- A folding propeller blade swings on this part. It must let an M8 screw be fully tightened without jamming the blade.
- The blade's root is 12 mm thick with a 12 mm bore.
- On each side of the root lies a plastic washer, 1 mm thick, with a 12.2 mm hole.
- Above them sits a wave washer, 1.1 mm high when free, with a rate of about 700 N per mm. It should press the stack with 250 to 300 N, so that the blade stays where it is put.
- The screw clamps the whole stack between two flat aluminium plates. The upper one has an 8.4 mm hole for it, the lower one an M8 thread.
- In flight the blade pulls sideways on it with about 4.4 kN.
- Rain, fertiliser and spray mist.
- 2,400 a year.

Length is the one size that matters, because it sets the blade's friction. Root and washers add up to 14 mm. The wave washer gives 280 N when squeezed by 0.4 mm, to 0.7 mm high, so the bush is 14.7 mm long. The screw then clamps the bush alone, however hard it is tightened.

The outside is 11.8 mm, which leaves the blade 0.2 mm to turn freely. The bore is 8.2 mm for the M8 screw. That makes a wall of 1.8 mm.

The outer edges have 0.4 mm chamfers so that it slips into the blade. They leave 42 mm² of end face, of which 40 mm² bears on the upper plate round its 8.4 mm hole. I would keep the screw's preload below 9.5 kN, or 240 MPa of pressure.

With a friction coefficient of 0.15, the two end faces then hold 2 × 0.15 × 9.5 = 2.9 kN of the blade's 4.4 kN. The bush can slide 0.1 mm until it leans on the screw. That takes the other 1.5 kN in shear at its two ends, at about 20 MPa.

Stainless 303 withstands the wet and cuts freely. A plain sleeve is turned from bar and parted off, then passivated.

The model, in CadQuery:

```python
"""Blade bush."""

import cadquery as cq

ROOT_T = 12
BUSH_D = 12
WASHER_T = 1
EDGE = 0.4
WAVE_GAP = 0.7
BUSH_SHANK, BUSH_BORE, BUSH_L = BUSH_D - 0.2, 8.2, ROOT_T + 2 * WASHER_T + WAVE_GAP
outer = BUSH_SHANK
bore = BUSH_BORE
length = BUSH_L
edge = EDGE

ring = (
    cq.Workplane("XY")
    .circle(outer / 2)
    .extrude(length)
    .edges("%CIRCLE")
    .chamfer(edge)
    .faces(">Z")
    .workplane()
    .hole(bore)
)

result = ring
```
